Two of these hinge the lower arms of a jack in its base, so 40,000 are needed a year. The base has two 3 mm cheeks, 51 mm over their outer faces. One is pierced 10.3 mm and the other 7.8 mm, on the same axis. Between them sits an arm 44 mm wide with 10.4 mm holes, bearing on the pin over 5 mm at each side. The arm presses with 6.3 kN and swings through about 50°. It must stay free for life, the cheeks must not spread, and nobody will ever take the joint apart.

A joint that is never opened can be riveted, but plain riveting would draw the cheeks in and clamp the arm. The two hole sizes allow a shoulder. The body is 10 mm and 48 mm long, ending at the inner face of the far cheek, and a 7.5 mm tenon goes on through. Riveting squeezes only that cheek, between shoulder and rivet head, and the 45 mm gap stays open for the 44 mm arm.

Half the load, 3.2 kN, shears the tenon at 72 MPa. In the body it acts about 4.5 mm from the middle of the cheek and bends it to roughly 145 MPa. Cold-heading steel C10C carries both and is soft enough to rivet.

The pin is headed from wire with a 14 by 3 mm head, and painted before it goes in. The rivet head is 10.5 mm across; its paint is touched up afterward.

CAD program (FreeCAD, mm):

```python
"""Base pin."""

import FreeCAD as App
import Part
from FreeCAD import Vector

SIDE_PLAY = 0.5
LOWER_W = 44
BASE_T = 3
BASE_W = LOWER_W + 2 * (SIDE_PLAY + BASE_T)
PIN_D = 10
TENON_D = 7.5
SHOULDER_R = 0.3
PIN_HEAD_D, PIN_HEAD_H = 14, 3
RIVET_D, RIVET_H, RIVET_TIP_H = 10.5, 2, 1.5
grip = BASE_W
cheek_t = BASE_T
tail = None


def edges_at(shape, z):
    return [e for e in shape.Edges if all(abs(v.Z - z) < 1e-6 for v in e.Vertexes)]


head = Part.makeCylinder(PIN_HEAD_D / 2, PIN_HEAD_H, Vector(0, 0, -PIN_HEAD_H))
head = head.makeFillet(1, edges_at(head, -PIN_HEAD_H))

shank_h = grip - cheek_t
shank = Part.makeCylinder(PIN_D / 2, shank_h)
shank = shank.makeFillet(SHOULDER_R, edges_at(shank, shank_h))

tenon_h = grip + (tail or RIVET_H + RIVET_TIP_H)
tenon = Part.makeCylinder(TENON_D / 2, tenon_h)
tenon = tenon.makeFillet(0.5, edges_at(tenon, tenon_h))

pin = head.fuse(shank).fuse(tenon)
if not tail:
    rivet = Part.makeCylinder(RIVET_D / 2, RIVET_H, Vector(0, 0, grip))
    rivet = rivet.makeFillet(1, edges_at(rivet, grip + RIVET_H))
    pin = pin.fuse(rivet)

result = pin.removeSplitter()
Part.show(result)
```
